When a pool robot is lifted out, its water leaves through eight slots in the rear wall, each 8 × 20 mm at 11 mm pitch, behind a rubber flap of 92 × 44 × 1 mm that must seal while the pump runs. We need a guard, 20,000 a year, that holds the flap along its top, lets it bend outward and protects it from knocks in sun and chlorinated water. Measured from the flap's centre on the wall, the slots run from 19 mm below to 1 mm above, and two bosses, 7.7 mm across and 10 mm long with pilots for 3.5 mm screws, pass through the flap 13 mm up and 36 mm to each side; the recess around it is 140 mm wide.

The flap must be gripped above the slots and free below them. A bar 2 mm thick crosses the inside of the grid 6 mm above the flap's centre and squeezes the 1 mm rubber by 0.15 mm. Below it, 27 mm of flap can bend into a space 10 mm deep.

The grid is a shallow box of 99 × 51 mm, which leaves 1.5 mm round the flap. Its 2.5 mm face rests on the ends of the two bosses, so the screws cannot crush the rubber further. Eight openings, 8 mm wide, stand in line with the slots in the wall, with 3 mm bars between them.

ASA stands the sun. The piece is injection moulded and parted at its rim; all openings lie along the draw, so the mould needs no slides.

CAD program (CadQuery, mm):

```python
"""Drain grid."""

import cadquery as cq

SIDES = (-1, 1)
DRAFT, RIB_DRAFT = 1.0, 0.6
SKIN = 2.5
MID = 3.5
CLEAR = {MID: 3.9}
DRAIN_SLOTS, DRAIN_PITCH, DRAIN_Z, DRAIN_SCREW, DRAIN_DEEP = 8, 11.0, (24.0, 44.0), (36.0, 56.0), 10.0

DRAIN_FLAP, DRAIN_FLAP_T = (92.0, 44.0), 1.0
DRAIN_MID = DRAIN_Z[0] - 3 + DRAIN_FLAP[1] / 2
DRAIN_HOLES = [(s * DRAIN_SCREW[0], DRAIN_SCREW[1] - DRAIN_MID) for s in SIDES]


def rounded(x, y, r):
    return cq.Sketch().rect(x, y).vertices().fillet(r)


def make_drain_grid():
    """Clamps the drain flap along its top and guards it."""
    wide, high = DRAIN_FLAP[0] / 2 + 3.5, DRAIN_FLAP[1] / 2 + 3.5
    shell = (
        cq.Workplane("XY")
        .placeSketch(rounded(2 * wide, 2 * high, 5))
        .extrude(DRAIN_DEEP + SKIN, taper=DRAFT)
    )
    pocket = (
        cq.Workplane("XY")
        .placeSketch(rounded(2 * (wide - 2), 2 * (high - 2), 3))
        .extrude(DRAIN_DEEP, taper=DRAFT)
    )
    rib_root = cq.Plane(origin=(0, DRAIN_Z[1] + 5 - DRAIN_MID, DRAIN_DEEP), xDir=(1, 0, 0), normal=(0, 0, -1))
    rib = (
        cq.Workplane(rib_root)
        .rect(2 * (wide - 1), 2)
        .extrude(DRAIN_DEEP - (DRAIN_FLAP_T - 0.15), taper=RIB_DRAFT)
    )
    low, top = 3 - high, DRAIN_Z[1] + 2 - DRAIN_MID
    slots = (
        cq.Workplane("XY", origin=(0, (low + top) / 2, DRAIN_DEEP))
        .rarray(DRAIN_PITCH, 1, DRAIN_SLOTS, 1)
        .rect(8, top - low)
        .extrude(SKIN)
        .edges("|Z")
        .fillet(2)
    )
    holes = cq.Workplane("XY").pushPoints(DRAIN_HOLES).circle(CLEAR[MID] / 2).extrude(20)
    return shell.cut(pocket).union(rib).cut(slots).cut(holes)


result = make_drain_grid()
```
